Close the rear end of a small bearing cartridge against coolant.

- Datum: the end face of the brass cartridge, with depth counted inward.
- Bore 15.99 mm, with a groove of 16.4 mm diameter from 2 to 4 mm deep.
- A ball bearing's face lies 8 mm deep.
- A spindle turns inside at 5,800 rpm. Its end is 2 mm deep, and its nut, 7 mm across flats, lies from 3 to 8 mm deep.
- Outside the end face, 4 mm is free.
- No screws, and no tool to fit it. It comes off every few months when the bearings are greased, with the cartridge taken out of the machine.
- Spray and mist of water-based coolant; no load.
- 2,100 pieces a year.

Frequent removal and no screws call for a push fit, held by an O-ring. The cap is turned from acetal bar in one set-up.

Its plain 15.9 mm spigot, 5 mm long, carries a 13 x 1.5 mm nitrile O-ring in a groove of 13.8 mm diameter from 2 to 4 mm deep. The ring goes in under the thumb and spreads into the cartridge's groove, where it stays squeezed by about 0.15 mm, and so both holds and seals. On the cap it stands about 16.7 mm across, so the cartridge's designer is asked for a 0.5 mm chamfer at the bore's mouth, and for the groove's edges to be rounded by 0.1 mm, so that they don't cut the ring.

The inside is hollowed to 12 mm. The nut measures 8.1 mm over its corners, so it turns with almost 2 mm to spare all round. The cap's floor stays 1 mm from the spindle's end, and its skirt stops 3 mm short of the bearing. A flange, 20 mm across and 2 mm thick, stops the cap on the end face and uses half of the free depth. Flat on that face, it would give nothing to pull on, so a 1 mm chamfer under its rim lets in a fingernail or a blade.

A snap bead on the cap itself would save the ring, but couldn't be fitted or taken off by hand. At 16.24 mm, 0.25 mm over the bore, it has to shrink by 1.5%. In a section of 1.5 x 2.1 mm, at 2,800 MPa, that is a hoop force of 136 N, which presses it on the bore with 2π times as much, 850 N. With a friction of 0.2 and a lead-in of 19 degrees, pushing it in takes about 500 N, some five times what a thumb gives. A square back then locks behind the groove's edge.

The model, in OpenSCAD, leaves out the O-ring:

```openscad
// Cap of the bearing cartridge, whose end face is z = 36; depth runs toward -z.

$fn = 96;

CAP_RING = [32, 34];
CAP_SPIGOT_D = 15.9;
CAP_RING_SEAT_D = 13.8;  // for an O-ring 13 x 1.5

// A profile (r, z) revolved about z.
module turned(points) {
    rotate_extrude() polygon(points);
}

module cap() {  // its O-ring spreads into the cartridge's groove
    turned([
        [6, 31],
        [CAP_SPIGOT_D / 2, 31],
        [CAP_SPIGOT_D / 2, CAP_RING[0]],
        [CAP_RING_SEAT_D / 2, CAP_RING[0]],
        [CAP_RING_SEAT_D / 2, CAP_RING[1]],
        [CAP_SPIGOT_D / 2, CAP_RING[1]],
        [CAP_SPIGOT_D / 2, 36],
        [9, 36],  // chamfer for a fingernail
        [10, 37],
        [10, 38],
        [0, 38],
        [0, 35],
        [6, 35]
    ]);
}

cap();
```
